A 38 kg laboratory instrument stands on metal corner feet, and needs something under each that grips the bench and doesn't mark it.

- Foot: 18 mm across, with a flat underside inside a 0.3 mm chamfer, and a 10.5 mm counterbore in the middle. A screw in the counterbore must stay within reach of a key.
- The foot's underside stands 1 mm above the bench, level with other feet.
- Load: the instrument may carry 100 N on top. On an uneven bench two feet can bear it all, about 240 N each.
- Fuel oil, heptane and drops of xylene may reach the bench.
- Four feet per instrument, 50 instruments a year: 200 pads.

Foot and bench leave a flat ring 1 mm thick, so sheet rubber is the natural stock. I cut the pads from self-adhesive NBR, which grips and withstands oil and heptane. Xylene swells it, so a pad that has stood in a puddle must be replaced; it peels off.

The bore is 10.5 mm, the same as the counterbore, which leaves the screw free. The outside is 17.4 mm, which covers the flat up to its chamfer and stays 0.3 mm inside the foot's edge, so that a pad stuck on slightly off centre doesn't show or catch.

That leaves π/4 × (17.4² − 10.5²) = 151 mm². At 240 N the pressure is 1.6 MPa, which a layer this thin bears without bulging much.

CAD program (FreeCAD, mm):

```python
"""Corner pad. ."""

import FreeCAD as App
import Part
from FreeCAD import Vector

PAD_T = 1
CORNER_D = 18
CORNER_COUNTERBORE = (10.5, 3.5)


def make_ring(bore, outside, width):
    ring = Part.makeCylinder(outside / 2, width)
    return ring.cut(Part.makeCylinder(bore / 2, width))


result = make_ring(CORNER_COUNTERBORE[0], CORNER_D - 0.6, PAD_T)
Part.show(result)
```
